- Collects water under a compressed air filter and shows its level. Datum: top edge of the guard's seat, z = 0.
- Guard: 45° seat narrowing from 25.3 to 24 mm radius, then a bore of 23.2 mm radius, 22.2 mm at its floor, z = -114. At front and rear the neck ends at z = -13 with open space below; the bowl must stay in the guard when both come off.
- Body: 48 mm bore from z = 4.9 to 10.5, for an O-ring 43.5 x 2.5.
- Inside: vanes of 19 mm radius at z = -2.5 to 2, a baffle of 17 mm radius down to z = -60.
- Drain: 8 mm stem with flats 6.5 mm apart, which must not turn. One O-ring (7 x 2) seals on the floor, another (6 x 1.5) in an 8.4 mm bore. The drain nut bears at z = -111.5.
- At least 30 ml below z = -64.5.
- 20 bar, 5 to 50 °C, mineral oil. 60,000 a year.

Seeing the water under 20 bar calls for a clear, tough plastic: PC, moulded in a polished tool. Solvents and ester oils would crack it.

The 3.3 mm wall carries 13 MPa of hoop stress. Behind the seal groove 2.1 mm is left, with about 20 MPa. The groove squeezes the O-ring by 16%. Pressure pushes the bowl down with 3.6 kN, which a 45° shoulder passes to the guard.

The floor slopes 20° toward the drain and is 4.0 mm thick. Its corner is rounded 9 mm inside and 12 mm outside, so there is no sharp step under pressure. About 37 ml fits below the mark.

A boss 11 mm deep holds the drain: a flat ring for the seat seal, the 8.4 mm bore for the second ring, then a passage with two flats that keeps the stem from turning. Two barbs, 25° wide, snap 0.44 mm under the guard's neck.

The part in build123d (millimetres):

```python
"""Bowl."""

from math import radians, tan
from build123d import *

DRAFT = 0.6
PLAY = 0.2
TRACK_Z = 4
SEAL_BORE = 48
GUARD_WALL = 2.5
GUARD_BORE_R = 23.2
LUG_H = 6.5
BOWL_Z, BOWL_R, BOWL_WALL, BOWL_FLOOR, BOWL_RIM, BOWL_RING, BOWL_BOSS = TRACK_Z + LUG_H, 23, 3.3, -90, 10, 6.8, 11
CONE_R = 25.3
CONE_SLOPE = 45
BOWL_COLLAR = 2
BOWL_GLAND = 2.1
FLOOR_T, FLOOR_SLOPE, BOSS_R, CATCH_ARC = 4.2, 20, 8, 25
DRAIN_BORE = 8.4
DRAIN_DEPTH = 7.6
DRAIN_D = 8
DRAIN_AF = 6.5
ON = (Align.CENTER, Align.CENTER, Align.MIN)
CUT, COMMON = Mode.SUBTRACT, Mode.INTERSECT


def lean(length, angle=DRAFT):
    return length * tan(radians(angle))


def turned(*points):
    """An outline of (radius, height) revolved about z; a third number rounds that corner."""
    with BuildPart() as part:
        with BuildSketch(Plane.XZ) as outline:
            Polygon(*[p[:2] for p in points], align=None)
            for r, z, radius in (p for p in points if len(p) == 3):
                fillet(outline.vertices().sort_by_distance((r, z, 0))[0], radius)
        revolve(axis=Axis.Z)
    return part.part


def tapered(plane, centre, width, height, depth, draft=DRAFT):
    """A drafted rectangular pad that stands on a plane."""
    with BuildPart() as part:
        with BuildSketch(), Locations(centre):
            Rectangle(width, height)
        extrude(amount=depth, taper=draft)
    return plane * part.part


floor, spigot, root, catch = BOWL_FLOOR - BOWL_Z, SEAL_BORE / 2 - 0.15, SEAL_BORE / 2 - BOWL_GLAND, -BOWL_Z - GUARD_WALL - PLAY
foot, boss = BOWL_R - lean(-floor), floor - BOWL_BOSS
with BuildPart() as barb:  # snaps under the guard's neck
    with BuildSketch(Plane.XZ):
        Polygon((BOWL_R - 1, catch), (BOWL_R - 1, catch - 5), (GUARD_BORE_R + 0.35, catch - 0.5), (GUARD_BORE_R + 0.35, catch), align=None)
    revolve(axis=Axis.Z, revolution_arc=CATCH_ARC)
with BuildPart() as key:  # two flats keep the drain stem from turning
    with Locations((0, 0, boss)):
        Cone(DRAIN_D / 2 + 0.1, DRAIN_D / 2 + 0.15, BOWL_BOSS - DRAIN_DEPTH, align=ON)
    add(tapered(Plane.XY.offset(boss), (0, 0), DRAIN_AF + PLAY, 2 * DRAIN_D, BOWL_BOSS, -DRAFT), mode=COMMON)
with BuildPart() as bowl:
    add(turned((0, boss), (BOSS_R, boss), (BOSS_R + 0.2, floor - FLOOR_T, 3), (foot, floor - FLOOR_T + lean(foot - BOSS_R, FLOOR_SLOPE), 12),
               (BOWL_R, -lean(CONE_R - BOWL_R, CONE_SLOPE), 3), (CONE_R, 0), (CONE_R, BOWL_COLLAR), (spigot, BOWL_COLLAR, 0.5),
               (spigot, BOWL_RING - 1.7), (root, BOWL_RING - 1.6, 0.4), (root, BOWL_RING + 1.6, 0.4),
               (spigot, BOWL_RING + 1.7), (spigot - 0.3, BOWL_RIM), (BOWL_R - BOWL_WALL + lean(BOWL_RIM), BOWL_RIM),
               (foot - BOWL_WALL, floor + lean(foot - BOWL_WALL - BOSS_R, FLOOR_SLOPE), 9), (BOSS_R, floor, 2), (DRAIN_BORE / 2 + 0.05, floor),
               (DRAIN_BORE / 2 - 0.03, floor - DRAIN_DEPTH), (0, floor - DRAIN_DEPTH)))
    add(key.part, mode=CUT)
    with PolarLocations(0, 2, 90 - CATCH_ARC / 2):
        add(barb.part)

result = bowl.part
```
